- Idler at the tail of a tracked pool robot. It carries the track round and keeps it from walking off sideways.
- Datum: the track's inner edge on the wheel's axis, measured outward, mm.
- Track: its inside runs at radius 42.5. Teeth 3 high, 5.6 wide at the root and 3.8 at the tip stand in two rows, at 1 to 8.8 and at 13.2 to 37.5. Each row's pitch is 12.6 on a line 1.75 outside that radius.
- It turns on a fixed HDPE bushing, 29.7 across at 1.5 and narrowing outward by 0.6° a side. The bushing's flange ends at 1.2, and a retaining disc 35.5 across starts at 28.8.
- A cover closes the space at 40. On the inner side, ribs of the side frame reach out to 7, from a radius of 20 outward.
- 41 rpm, up to 58 N radially when the robot is set down full of water.
- Grit and chlorinated water, no grease. 40,000 a year.

Without grease, the wheel's own material has to slide on the bushing, so it is moulded in acetal. It takes up little water and runs well on HDPE. Chlorine slowly attacks its surface, and the homopolymer's sooner, so the grade must be a copolymer; how long the bore lasts in dosed water is still to be tested. The load is light: 58 N on a 30 x 27 mm bore is 0.07 MPa.

The bore follows the bushing's taper with 0.3 mm of clearance on the diameter, and that taper is also the mould's draft. The hub is 27 mm long and leaves 0.3 mm at each end.

A 3 mm web runs in the 4.4 mm gap between the two rows of track teeth and guides the track. Outside it a thin drum carries 22 teeth. They leave gaps of about 9.5 mm for track teeth 5.6 mm wide, so the track meshes without being tensioned, and grit has room.

Eight ribs, 2 mm thick, tie hub to drum. The mould parts through the web.

The part in CadQuery (millimetres):

```python
"""Rear wheel. Its axis is z, which looks outward. z = 0 is the web's inner face, 9.5 outward of the track's inner edge."""

import math
import cadquery as cq

FINE_DRAFT = 0.6
ROOT_R = 1.2
REAR_R = 48
TRACK_BAND = 3.5
LUG_H = 2
COG_H = 3
REAR_COGS = 22
REAR_RIM = REAR_R - LUG_H - TRACK_BAND
WEB = 3
RIM_W = 28
HUB_L = 19
HUB_D = 35.5
HUB_BORE = 30
FACE_W = 8


def slope(degrees):
    return math.tan(math.radians(degrees))


def wheel_blank(radius, cogs):
    """Hub, web, toothed rim and ribs. The web's edge runs between the track's two rows of teeth."""
    drum, tall = radius - COG_H - 0.3, RIM_W - WEB
    bore, hub = HUB_BORE / 2, HUB_D / 2
    wheel = (
        cq.Workplane("XZ")
        .polyline([(bore, -FACE_W), (hub, -FACE_W), (hub + 0.1, 0), (radius, 0), (radius, WEB), (drum, WEB), (drum - 0.27, RIM_W), (drum - 2.1, RIM_W), (drum - 2.4, WEB),
                   (hub, WEB), (hub - 0.2, HUB_L), (bore - (HUB_L + FACE_W) * slope(FINE_DRAFT), HUB_L)])
        .close()
        .revolve(360, (0, 0, 0), (0, 1, 0))
        .edges()
        .filter(lambda e: e.geomType() == "CIRCLE" and abs(e.radius() - hub - 0.1) < 0.01)
        .fillet(ROOT_R)
    )

    ribs = (
        cq.Workplane("XY", origin=(0, 0, WEB))
        .polarArray((hub + drum) / 2 - 1, 22.5, 360, 8)
        .rect(drum - hub, 2)
        .extrude(HUB_L - WEB - 4, taper=FINE_DRAFT)
    )
    wheel = wheel.union(ribs)

    def at_root(edge):
        middle = edge.positionAt(0.5)
        return abs(edge.BoundingBox().zmin - WEB) < 0.01 and math.hypot(middle.x, middle.y) < drum - 2

    wheel = wheel.edges().filter(at_root).fillet(ROOT_R)

    cog = (
        cq.Workplane("XY", origin=(0, 0, WEB))
        .polyline([(drum - 1, -2), (radius - 0.02, -1.3), (radius - 0.02, 1.3), (drum - 1, 2)])
        .close()
        .extrude(tall, taper=FINE_DRAFT)
        .val()
    )
    return wheel.union(cq.Workplane("XY").polarArray(0, 0, 360, cogs).eachpoint(lambda loc: cog.moved(loc)))


result = wheel_blank(REAR_RIM, REAR_COGS)
```
